Please design the block that holds a ball screw's thrust bearings at the drive end of a slide. Heights are from its seat on the base; x is from the screw's centre plane.

The screw axis is at height 32. The bearings are a matched pair, 28 mm outside and 16 mm long together, clamped by a retainer with four M4 screws on a 38 mm circle, at 0, 67.5, 180 and 247.5°. The base has shoulders 78 mm apart, M5 threads at x ±33 in two rows 12 mm apart, and two 4 mm dowels between the rows at x ±28, standing up 4 mm. The block is lowered between shelves 82 mm apart; a cover lies at height 67.

Thrust peaks at 3.1 kN either way. Two 18 mm buffers strike the face at x ±30, height 25. A driver must pass through to six M5 cap screws on a 38 mm circle, at 45, 90, 135, 225, 270 and 315°. We build 1,500 a year.

The bearing seat must sit at the right height and square to the foot, so both are milled in one set-up, from 6061-T6.

The block is 23 mm long: a 5 mm lip, 16 mm of bearings and 2 mm for the retainer's spigot. The lip's 24 mm bore backs the outer ring only. The seat is 28.01 mm, so the pair slides in without force.

The foot fits between the base's shoulders with 0.06 mm of play, which places it across. The dowels stand in slots that run across, so they fix it along the travel only. They touch the slots' flat walls only along a line, so the grip of the four M5 screws must hold a strike: at 6 kN of preload each and a friction of 0.15 it holds 4 × 6 × 0.15 = 3.6 kN, against 3.1 kN. Without that grip the dowels would press with 3,100 / (2 × 3.3) = 470 N/mm and, at the 1,000 MPa or so at which 6061-T6 yields to a hard pin, dent the walls by about 0.014 mm.

Shoulders 36 mm high give the buffers a full face and take the four M5 screws from above. The round at each shoulder's inner end is 4 mm, which clears the 8.5 mm screw heads by 0.75 mm; one of 5.5 mm would run 0.75 mm under them and lift their edges by 0.05 mm. Six 6 mm holes let the driver through, between the retainer's threads.

CAD program (CadQuery, mm):

```python
"""Fixed support.

Heights (y) count from the base's underside, so they are 12 mm more than the brief's, which start at the block's seat.
z runs from the lip's outer face towards the motor.
"""

import math
import cadquery as cq

AXIS = 44  # height of the screw
PITCH = {3: 0.5, 4: 0.7, 5: 0.8, 6: 1.0}  # ISO metric coarse
CLEARANCE = {3: 3.4, 4: 4.5, 5: 5.5, 6: 6.6}  # ISO 273 medium
BREAK = 0.3  # chamfer on edges and mouths
LEAD_IN = 0.5  # chamfer on seats and spigots
DRILL_POINT = 118
REAM_STOCK = 0.2
REAM_RUN_OUT = 0.5
DOWEL_SLIP = 4.02
DOWEL_DEPTH = 4.5
DOWEL_FLOAT = 1  # both dowels stand in slots this much longer than wide
LAND = 12
RAIL_X = 33
RAIL_WIDTH = 12
FLANGE_CIRCLE = 38
FLANGE_ANGLES = (45, 90, 135, 225, 270, 315)
FIXED_BEARING = (12, 28, 8)  # 7001, a matched pair, face to face
SEAT_PLAY = 0.01
FIXED_LENGTH, FIXED_LIP, FIXED_LIP_D = 23, 5, 24
SUPPORT_SHOULDER, SUPPORT_PLAY = 48, 0.06
FOOT_PITCH = 12
SUPPORT_DOWEL_X = 28  # two dowels fix it along the travel and back up the grip of the M5 screws
KEY_HOLE = 6  # through fixed support and retainer, in line with each flange screw
RETAINER_D = 48
RETAINER_CIRCLE = 38
RETAINER_ANGLES = (0, 67.5, 180, 247.5)  # between the key holes
RETAINER_THREAD = 10
SHOULDER_X = RAIL_X + RAIL_WIDTH / 2
SIDES = (-1, 1)
FIXED_FEET = [(s * RAIL_X, (FIXED_LENGTH + t * FOOT_PITCH) / 2) for s in SIDES for t in SIDES]  # (x, z)
FIXED_DOWELS = [(s * SUPPORT_DOWEL_X, FIXED_LENGTH / 2) for s in SIDES]  # (x, z)


def bolt_circle(d, angles, height, z):
    return [(d / 2 * math.cos(math.radians(a)), height + d / 2 * math.sin(math.radians(a)), z) for a in angles]


def turned(plane, profile):
    """A half section (radius, height), revolved about the plane's upright axis."""
    return cq.Workplane(plane).polyline(profile).close().revolve(360, (0, 0, 0), (0, 1, 0))


def point_length(r):
    return r / math.tan(math.radians(DRILL_POINT / 2))


def drilled_depth(size, thread):
    """A blind tapped hole is drilled three pitches deeper than its thread."""
    return thread + 3 * PITCH[size]


def pilot_drill(d):
    return round(d - REAM_STOCK, 1)


foot, crown = SHOULDER_X - SUPPORT_PLAY / 2, RETAINER_D / 2
half = [(foot, LAND), (foot, SUPPORT_SHOULDER), (crown, SUPPORT_SHOULDER), (crown, AXIS + crown)]

support = (
    cq.Workplane("XY")
    .polyline(half + [(-x, h) for x, h in reversed(half)])
    .close()
    .extrude(FIXED_LENGTH)
)
# The round of 4 at the crown's foot stays clear of the M5 heads.
support = support.edges(
    cq.selectors.BoxSelector(
        (-crown - 1, SUPPORT_SHOULDER - 1, 0),
        (crown + 1, SUPPORT_SHOULDER + 1, FIXED_LENGTH),
    )
).fillet(4)
support = support.edges("|Z and (<X or >X)").fillet(1)
support = support.edges("|Z and >Y").fillet(10)
support = support.faces("<Z or >Z").edges().chamfer(BREAK)

# Bearing seat and lip
seat, lip = (FIXED_BEARING[1] + SEAT_PLAY) / 2, FIXED_LIP_D / 2
bore = turned("XZ", [
    (0, 0),
    (lip + LEAD_IN, 0),
    (lip, LEAD_IN),
    (lip, FIXED_LIP),
    (seat, FIXED_LIP),
    (seat, FIXED_LENGTH - LEAD_IN),
    (seat + LEAD_IN, FIXED_LENGTH),
    (0, FIXED_LENGTH),
])
support = support.cut(bore.translate((0, AXIS, 0)))

# Tapped holes for the retainer, M4
thread_r, core_r = 4 / 2, (4 - PITCH[4]) / 2
depth = drilled_depth(4, RETAINER_THREAD)
tapped = turned("XZ", [
    (0, 0),
    (thread_r + BREAK, 0),
    (thread_r, -BREAK),
    (thread_r, -RETAINER_THREAD),
    (core_r, -RETAINER_THREAD),
    (core_r, -depth),
    (0, -depth - point_length(core_r)),
])
for place in bolt_circle(RETAINER_CIRCLE, RETAINER_ANGLES, AXIS, FIXED_LENGTH):
    support = support.cut(tapped.translate(place))

# Key holes
key_r = KEY_HOLE / 2
key_hole = turned("XZ", [
    (0, 0),
    (key_r + BREAK, 0),
    (key_r, -BREAK),
    (key_r, -FIXED_LENGTH),
    (0, -FIXED_LENGTH),
])
for place in bolt_circle(FLANGE_CIRCLE, FLANGE_ANGLES, AXIS, FIXED_LENGTH):
    support = support.cut(key_hole.translate(place))

# Screw holes through the feet
feet = (
    cq.Workplane("XZ", origin=(0, SUPPORT_SHOULDER, 0))
    .pushPoints(FIXED_FEET)
    .circle(CLEARANCE[5] / 2)
    .extrude(SUPPORT_SHOULDER - LAND)
)
support = support.cut(feet)

# The base's shoulders place it across; the dowels stand in slots and place it along the travel only.
pilot_r, pilot_depth = pilot_drill(DOWEL_SLIP) / 2, DOWEL_DEPTH + REAM_RUN_OUT
pilot = turned("XY", [
    (0, 0),
    (pilot_r, 0),
    (pilot_r, pilot_depth),
    (0, pilot_depth + point_length(pilot_r)),
])
for x, z in FIXED_DOWELS:
    support = support.cut(pilot.translate((x, LAND, z)))

slots = (
    cq.Workplane("XZ", origin=(0, LAND, 0))
    .pushPoints(FIXED_DOWELS)
    .slot2D(DOWEL_FLOAT + DOWEL_SLIP, DOWEL_SLIP)
    .extrude(-DOWEL_DEPTH)
)
support = support.cut(slots)
support = support.edges(
    cq.selectors.BoxSelector(
        (-RAIL_X, LAND - 0.1, FIXED_LENGTH / 2 - DOWEL_SLIP),
        (RAIL_X, LAND + 0.1, FIXED_LENGTH / 2 + DOWEL_SLIP),
    )
).chamfer(BREAK)

result = support
```
